Design the piece that blocks the view through a door viewer from the room side. Positions are from the viewer's axis, heights from the flange it slides on.

The flange is 22.5 mm across, its mouth 15.3 mm and the bore within 12.5 mm. Shut, it must cover the whole mouth; open, the bore must be clear. The pivot is 9.1 mm off the axis: a 2.5 mm shoulder under a 4 mm head whose underside is at 2.1 mm. A spring, 3.2 mm outside, pushes down from that head and needs 1.7 mm of height.

A finger grip stands 8.5 mm off the axis, opposite the pivot. Its 2 mm spigot passes through and is spread to 3 mm behind. Nothing may stand proud there. The grip may be pulled with 50 N. We make 100,000 a year, for a visible place in a hallway.

A flat disc, 22.5 mm across like the flange, overlaps the mouth by 3.6 mm all round. Swung half a turn, its rim lies 6.95 mm from the axis, outside the bore's 6.25 mm radius.

It is blanked from 2 mm C260 brass strip, which leaves 0.1 mm of lift under the head, then nickel plated and brushed. The pull bends it at the pivot by at most 50 x 17.6 = 880 N mm. Over 9.8 mm of remaining width that is about 135 MPa.

The spring sits in a pocket 3.4 mm across and 1.6 mm deep, round a 2.6 mm pivot hole. That gives it 1.7 mm, but leaves only a 0.4 mm floor and 0.45 mm to the rim. Holes this near the edge would tear in a punch, so they are drilled. The grip's 2.1 mm hole has a 3 mm countersink behind, so the spread spigot ends flush and the disc slides flat.

The model, in OpenSCAD:

```openscad
// Cover.

$fn = 96;
eps = 0.01;

BODY_D = 13.9; // the viewer's tube through the door, for the standard 9/16 inch hole
FINE_EDGE = 0.1;
FLANGE_D = 22.5;
PIVOT_R = (BODY_D + FLANGE_D) / 4;
COVER_D = FLANGE_D;
COVER_T = 2;
KNOB_R = 8.5;
COVER_HOLE = 2.6;
KNOB_HOLE = 2.1;
KNOB_SINK = 3;
POCKET_D = 3.4; // for the spring, under the rivet's head
POCKET_DEPTH = 1.6;

module disc() {
    rotate_extrude()
        polygon([
            [0, 0],
            [COVER_D / 2, 0],
            [COVER_D / 2, COVER_T - FINE_EDGE],
            [COVER_D / 2 - FINE_EDGE, COVER_T],
            [0, COVER_T]
        ]);
}

module pivot_hole() {
    translate([0, 0, -eps])
        cylinder(d = COVER_HOLE, h = COVER_T + 2 * eps);
    translate([0, 0, COVER_T - POCKET_DEPTH])
        cylinder(d = POCKET_D, h = POCKET_DEPTH + eps);
}

module knob_hole() {
    translate([0, 0, -eps]) {
        cylinder(d = KNOB_HOLE, h = COVER_T + 2 * eps);
        cylinder(r1 = KNOB_SINK / 2 + eps, r2 = 0, h = KNOB_SINK / 2 + eps);
    }
}

module cover() {
    difference() {
        disc();
        translate([PIVOT_R, 0, 0]) pivot_hole();
        translate([-KNOB_R, 0, 0]) knob_hole();
    }
}

cover();
```
